- Closes a machine cabinet 660 mm long (x, from the middle) and 260 mm wide (y, from the lane side). Thin walls stand under all four edges.
- Two posts stand on it, about 1 kN each: M12 screws from below at x ±310, y 20 and 60.
- A 40 mm square link passes at y 30 and sweeps x ±80. Leave 25 mm for a finger at each end.
- A 45 kg control box: M8 at x -280 and 180, y 125 and 220. Its cable bushings need 50 mm holes at x -200 and 60, y 195.
- A cable conduit's grommet needs a 29 mm hole at x -274, y 25.
- An air cylinder's bracket, 96 mm wide, hangs below: M10 at x -106.5, y 92.5 and 152.5. The cylinder pushes it with 754 N along x, 78 mm under the part.
- Wet hall; 30 a year.

Everything here is a hole at a given place in a flat lid, so one laser-cut 304 plate does it without folds. It covers the cabinet's full 660 x 260 mm and is welded to the walls below.

The cylinder sets the thickness. 754 N at 78 mm is 59 N m, half to each side of the bracket. Over its 96 mm width, less two 11 mm holes, 6 mm plate has a modulus of 444 mm³, so the stress is about 66 MPa. The posts stand close to the end walls, which take their weight.

The link's opening is 210 x 49 mm: ±80 mm of sweep plus 25 mm at each end, and 4.5 mm beside the link. That leaves a strip only 5.5 mm wide on the lane side, which is acceptable because the wall beneath supports it.

Clearance holes are 13.5 mm for M12, 11 mm for M10 and 9 mm for M8. They let posts, bracket and box settle into place.

CAD program (CadQuery, mm):

```python
"""Near cabinet top. Its underside is z = 0. The lane side lies at y = -325, and the brief's y runs from there toward -y."""

import cadquery as cq

TUBE = 40  # width of beams, cross tubes, legs and posts
LANE = 325  # half the room between the beams, cabinets and posts
HALF = 330  # half the tower's length
CABINET_OUT = 585
TOP_T = 6
HANGER_BOLTS = 60
LINK_Y = 355
POST_W = 80
POST_X = HALF - TUBE / 2
POST_Y = LANE + POST_W / 2
SPLICE_PITCH = 40
CONDUIT_D, CONDUIT_Y = 32, -350
CONDUIT_X = -(HALF - TUBE - CONDUIT_D / 2)
BARREL = 105
ROD_OUT = 30
REAR_EYE = 25
CLEVIS_H = 25
ROD_END_L = 50
ROD_END_GAP = 9
LONG_STROKE = 125
SHUT_LENGTH = REAR_EYE + BARREL + ROD_OUT + ROD_END_GAP + ROD_END_L  # pin to pin, less the stroke
GATE_X = 365
GATE_Y = -385
LEVER = LONG_STROKE / 2  # the lever's pin lies so far along x and y from the hinge
GATE_REAR_X = GATE_X + LEVER - SHUT_LENGTH - 2 * LONG_STROKE
GATE_HANGER_X = GATE_REAR_X - CLEVIS_H - 40
BOX_BOLTS = [(x, y) for x in (-280, 180) for y in (-450, -545)]
BUSHINGS, BUSHING_D = [(-200, -520), (60, -520)], 50  # power, signals
SIDES = (-1, 1)  # near, far
CORNERS = [(u, v) for v in SIDES for u in (-1, 1)]  # near rear, near front, far rear, far front


def rounded_plate(length, width, radius, y):
    """A plate as thick as the top, its upright edges rounded, centred at this y."""
    return (
        cq.Workplane("XY")
        .box(length, width, TOP_T, centered=(True, True, False))
        .edges("|Z")
        .fillet(radius)
        .translate((0, y, 0))
    )


top = rounded_plate(2 * HALF, CABINET_OUT - LANE, 5, -(LANE + CABINET_OUT) / 2)
top = top.cut(rounded_plate(210, TUBE + 9, 4, -LINK_Y))  # the link swings here, and leaves 25 for a finger at each end

result = (
    top.faces(">Z")
    .workplane(origin=(0, 0, TOP_T))
    .pushPoints([(u * POST_X, -POST_Y + s * SPLICE_PITCH / 2) for u, s in CORNERS])
    .hole(13.5)
    .pushPoints(BOX_BOLTS)
    .hole(9)
    .pushPoints(BUSHINGS)
    .hole(BUSHING_D)
    .pushPoints([(CONDUIT_X, CONDUIT_Y)])
    .hole(CONDUIT_D - 3)
    .pushPoints([(GATE_HANGER_X, GATE_Y - LEVER + s * HANGER_BOLTS / 2) for s in SIDES])
    .hole(11)
)
```
